If the controller fails, this pin is what stops a robot's waist. It hangs from the iron turntable, in a reamed hole 20 mm across and 51 mm deep, open only at the bottom. Measure from the turntable's underside. A soft block, 42 mm long, is pushed over the pin and leaves 3 mm of its own thickness over the pin's end, where one M6 screw must hold it. A fixed steel post strikes the block between 29 and 42 mm down, from either side. Slow overruns are the block's business. In a full-speed crash about 370 J reaches the pin. It may be ruined, but must not break off, and the turntable and post must survive. Oily air. 1,000 a year.

A pin that may be ruined but not lost should bend. I use quenched and tempered 42CrMo4, left unhardened. With a yield strength of about 750 MPa, a 20 mm bar bends at 20³/6 × 750 = 1,000 Nm. Absorbing 370 J then takes 370/1,000 = 0.37 rad, or 21°. A through-hardened pin would carry more before yielding, but could snap and would pass a higher force to the post.

The length is 90 mm: 51 in the seat and 39 inside the block. The post therefore bears on the pin's last 10 mm, 34 mm from the root on average, with about 1,000/0.034 = 29 kN.

The diameter is 19.96 mm. The 0.04 mm gap is for retaining compound, which suits a blind hole. Both ends are chamfered, and the lower one has an M6 thread 9 mm deep for the block's screw. That hole lies far from the root, where the bending is greatest.

The part in CadQuery (millimetres):

```python
"""Waist stop pin, drawn upside down: z = 0 is its upper end, in the seat. The turntable's underside lies at z = 51, and the threaded lower end at z = 90."""

import math
import cadquery as cq

LEAD = 0.5  # lead-in chamfer
SLIP = 0.04  # a pilot's clearance, off the shaft
PITCH = 1  # M6
STOP_PIN = (20 - SLIP, 90)  # diameter, length
STOP_PIN_HOLE = (6, 9)  # tapped: diameter, depth

d, length = STOP_PIN
piece = cq.Workplane("XY").circle(d / 2).extrude(length).edges("%CIRCLE").chamfer(LEAD)

# The drill that goes first, and how deep its full diameter goes.
tap_d, depth = STOP_PIN_HOLE
drill_d, deep = tap_d - PITCH, depth + 3 * PITCH
hole = (
    cq.Workplane("XZ", origin=(0, 0, length))
    .polyline([
        (0, 1),
        (tap_d / 2, 1),
        (tap_d / 2, -depth),
        (drill_d / 2, -depth),
        (drill_d / 2, -deep),
        (0, -deep - drill_d / 2 * math.tan(math.radians(20))),
    ])
    .close()
    .revolve(360, (0, 0, 0), (0, 1, 0))
)

result = piece.cut(hole)
```
